- Job: the permanent pivot of a pair of kitchen scissors. It is fast in the lower blade, and the upper blade turns on it.
- Datum: the lower blade's inner face, z = 0, upper blade above.
- Lower blade: 2.4 mm thick, 4.5 mm hole.
- Upper blade: 2.4 mm thick, 6 mm hole, free to turn with about 0.1 mm of play.
- On the upper blade: a disc spring, 12.5 x 6.2 mm, to be held at 0.55 mm height, where it gives 125 N. On that, a nylon washer 10 x 6.4 x 0.5 mm, which should be hidden.
- Blade cover: snaps round the top end with lips at z 3.8 to 4.6, through an entry 10.4 mm wide into a round seat of 11.2 mm.
- Room: z from -6 to 7.5.
- Load: 810 N across the pivot, between the blades.
- Daily dishwashing, no water traps.
- 300,000 a year.

The length under the head sets the spring's force, so it is one formed dimension: 2.4 + 0.55 + 0.5 = 3.45 mm. The step is 5.9 mm across for a running fit in the 6 mm hole. Its shoulder seats on the lower blade, and the 4.5 mm tail passes through.

Stainless 304 wire is cold headed, which suits the volume, then annealed so that the tail can be rolled out to 6.5 mm without splitting. The tail's 3.3 mm bore makes rolling easy on the step. It ends 1.1 mm inside the lower blade, so the section between the blades is solid: 810 N / 15.9 mm² = 51 MPa of mean shear.

The head is 11 mm across: it hides the nylon washer, fits the cover's seat with 0.2 mm to spare and is 0.6 mm wider than the entry. A low dome, without a slot, holds no dirt, though the tail's open bore can hold a drop of water. That misses the brief: once the tail is rolled, the bore must be filled to its rim with food-safe, dishwasher-proof epoxy.

The part in FreeCAD (millimetres):

```python
"""Rivet. Semi-tubular shoulder rivet as set: the step sets the washer's height, the rolled tail clamps the lower blade.

z = 0 is the lower blade's inner face toward the handle. Round the pivot that face has a flat land, the ride,
which lies 0.045 mm lower there and takes the shoulder.
"""

import math

import FreeCAD as App
import Part
from FreeCAD import Vector

BLADE_T = 2.4
TIP_X = -100
RIDE_BACK = 10
SET = 0.5  # the blade's bow: how far the tip stands past the plane of the ride
RIDE_SLOPE = SET / (RIDE_BACK - TIP_X)
RIDE_Z = RIDE_SLOPE * RIDE_BACK  # at the pivot
STEP_HOLE, TAIL_HOLE = 6, 4.5  # reamed
HANDLE_H = 12
WASHER_H = 0.55
THRUST_T = 0.5
HEAD_D, DOME_H, HEAD_R, NECK_R = 11, 0.9, 0.4, 0.2
STEP_D = STEP_HOLE - 0.1  # running fit
TAIL_BORE, BORE_DEPTH, BORE_CONE = 3.3, 0.6, 0.5  # the hollow tail rolls over with far less force than the step bears
CURL_D, CURL_H, CURL_R = 6.5, 0.8, 0.7  # the rolled rim
SHOULDER_Z = -RIDE_Z  # on the lower blade's ride
HEAD_Z = SHOULDER_Z + BLADE_T + WASHER_H + THRUST_T
MID = HANDLE_H / 2  # from where the blades meet to the top of the handles, and of the rivet's head


def rings(shape, *places):
    """The circular edges at (diameter, z) places."""
    found = []
    for e in shape.Edges:
        if len(e.Vertexes) != 1:  # a full circle has a single vertex
            continue
        p = e.Vertexes[0].Point
        if any(abs(2 * math.hypot(p.x, p.y) - d) < 1e-3 and abs(p.z - z) < 1e-3 for d, z in places):
            found.append(e)
    return found


rim, under = MID - DOME_H, SHOULDER_Z - BLADE_T
dome_r = ((HEAD_D / 2) ** 2 + DOME_H**2) / (2 * DOME_H)
dome_mid = Vector(HEAD_D / 4, 0, MID - dome_r + (dome_r**2 - (HEAD_D / 4) ** 2) ** 0.5)

dome = Part.Arc(Vector(0, 0, MID), dome_mid, Vector(HEAD_D / 2, 0, rim)).toShape()
outline = Part.makePolygon(
    [
        Vector(x, 0, z)
        for x, z in (
            (HEAD_D / 2, rim),
            (HEAD_D / 2, HEAD_Z),
            (STEP_D / 2, HEAD_Z),
            (STEP_D / 2, SHOULDER_Z),
            (TAIL_HOLE / 2, SHOULDER_Z),
            (TAIL_HOLE / 2, under),
            (CURL_D / 2, under),
            (CURL_D / 2, under - CURL_H),
            (TAIL_BORE / 2, under - CURL_H),
            (TAIL_BORE / 2, under + BORE_DEPTH),
            (0, under + BORE_DEPTH + BORE_CONE),
            (0, MID),
        )
    ]
)
profile = Part.Face(Part.Wire([dome] + outline.Edges))

result = profile.revolve(Vector(0, 0, 0), Vector(0, 0, 1), 360)
result = result.makeFillet(
    NECK_R,
    rings(result, (HEAD_D, HEAD_Z), (STEP_D, HEAD_Z), (STEP_D, SHOULDER_Z), (TAIL_BORE, under + BORE_DEPTH)),
)
result = result.makeFillet(CURL_R, rings(result, (CURL_D, under - CURL_H), (TAIL_BORE, under - CURL_H)))
result = result.makeFillet(HEAD_R, rings(result, (HEAD_D, rim)))
Part.show(result)
```
